- 200,000 a year of a panel that closes the front opening of a cleaning robot's shell and holds its camera and two water jets.
- Origin: floor under the body's centre; x left, z up, distances ahead of the centre.
- Shell wall: upright cylinder, radius 166 mm at z 21, leaning in by 0.6 degrees. Opening about 117 × 22 mm, centred at x 0, z 54.5, corners 6 mm.
- Camera: mounting face 156 mm ahead; two ST2.2 screws, entering from behind through its 1.5 mm board, at x ±26, z 57. Its lenses look out over x ±16, z 53 to 61.
- A tinted pane, 64 × 18 mm at z 57, is bonded over the camera from outside.
- Jets: nozzles at x ±47, z 54.5, with a Ø3.96 mm shank and a Ø6 mm flange seated 151 mm ahead. They spray straight forward.
- Splashed with water; no load beyond handling.

The panel must cover the opening, carry a camera behind it and set two nozzles about 9 mm back from the surface. One PC-ABS injection moulding does all three, drawn front to back without slides.

- The skin is 1.5 mm thick, follows the shell's cylinder and measures 122 × 26.5 mm. It overlaps the opening by at least 2.1 mm all round, which gives the land for welding it to the shell.
- Each nozzle sits at the bottom of a fluted funnel that narrows from about 15 to 7 mm, so the spray leaves freely. Outside, the funnel stays under 20.6 mm, so it passes the 22 mm high opening. A 4 mm hole takes the shank.
- Two posts, 4.8 mm thick at the skin and 4.65 mm at their ends, reach back to the camera's face. Their pilots are 7.5 mm deep; the screws use 5 mm.
- A 42 × 12 mm window clears the lenses. The pane covers it and the spots in front of the posts.

CAD program (FreeCAD, mm):

```python
"""Front panel."""

import math

import FreeCAD as App
import Part
from FreeCAD import Vector

DRAFT = 0.6
SMALL_PILOT, SMALL_BOSS = 1.75, 4.6  # thread-forming, ST2.2
FRONT_R = 166
RIM_Z = 21
HEIGHT = 98
FRONT_PANEL = (-61, 61, 41, 68)
NOZZLES = ((47, 54.5), (-47, 54.5))
CAMERA_SCREWS = ((26, 57), (-26, 57))
CAMERA_Y = -156


def polar(r, angle, about=(0, 0)):
    a = math.radians(angle)
    return (about[0] + r * math.cos(a), about[1] + r * math.sin(a))


def lean(depth, draft=DRAFT):
    """How far a drafted face moves over that depth."""
    return abs(depth) * math.tan(math.radians(draft))


def rounded(x0, x1, z0, z1, r, y):
    """A rectangle with rounded corners, upright at y."""
    centres = ((x1 - r, z1 - r), (x0 + r, z1 - r), (x0 + r, z0 + r), (x1 - r, z0 + r))
    corners = []
    for k, centre in enumerate(centres):
        points = [polar(r, 90 * k + a, centre) for a in (0, 45, 90)]
        corners.append([Vector(x, y, z) for x, z in points])
    edges = []
    for k, corner in enumerate(corners):
        edges.append(Part.Arc(*corner).toShape())
        edges.append(Part.LineSegment(corner[2], corners[(k + 1) % 4][0]).toShape())
    return Part.Wire(edges)


def block(box, r, y0, y1):
    """A rounded block from y0 to y1, narrowing by the draft on the way."""
    x0, x1, z0, z1 = box
    by = lean(y1 - y0)
    return Part.makeLoft([
        rounded(x0, x1, z0, z1, r, y0),
        rounded(x0 + by, x1 - by, z0 + by, z1 - by, r - by, y1),
    ], True, True)


def peg(d, spot, y0, y1, draft=DRAFT):
    """A round peg from y0 to y1, narrowing by the draft on the way."""
    x, z = spot
    way = Vector(0, 1 if y1 > y0 else -1, 0)
    return Part.makeCone(d / 2, d / 2 - lean(y1 - y0, draft), abs(y1 - y0), Vector(x, y0, z), way)


def skirt_r(r, z):
    return r - lean(z - RIM_Z)


def skin(r, inner, outer):
    """A band that follows the shell's drafted wall of radius r, between two distances from it."""
    outer_cone, inner_cone = [
        Part.makeCone(skirt_r(r, RIM_Z) + by, skirt_r(r, HEIGHT) + by, HEIGHT - RIM_Z, Vector(0, 0, RIM_Z))
        for by in (outer, inner)
    ]
    return outer_cone.cut(inner_cone)


panel = block(FRONT_PANEL, 8, -140, -170).common(skin(FRONT_R, 0, 1.5))
outside = skin(FRONT_R, 1.5, 20)

bosses = []
cuts = []
for x, z in NOZZLES:  # a fluted funnel round each jet
    bosses.append(peg(20.6, (x, z), -164, -149, 22).cut(outside))
    flutes = []
    for y, r in ((-164, 8.9), (-151, 3.5)):
        points = [polar(r * (1 - 0.07 * (k % 2)), 9 * k, (x, z)) for k in range(40)]
        points = [Vector(px, y, pz) for px, pz in points]
        flutes.append(Part.makePolygon(points + points[:1]))
    cuts.append(Part.makeLoft(flutes, True, True))
    cuts.append(Part.makeCylinder(2, 4, Vector(x, -152, z), Vector(0, 1, 0)))

for spot in CAMERA_SCREWS:
    bosses.append(peg(SMALL_BOSS + 0.3, spot, -168, CAMERA_Y).cut(outside))
    cuts.append(peg(SMALL_PILOT, spot, CAMERA_Y, -163.5))
cuts.append(block((-21, 21, 51, 63), 2, -170, -158))

result = panel.multiFuse(bosses).removeSplitter()
for c in cuts:
    result = result.cut(c)

Part.show(result)
```
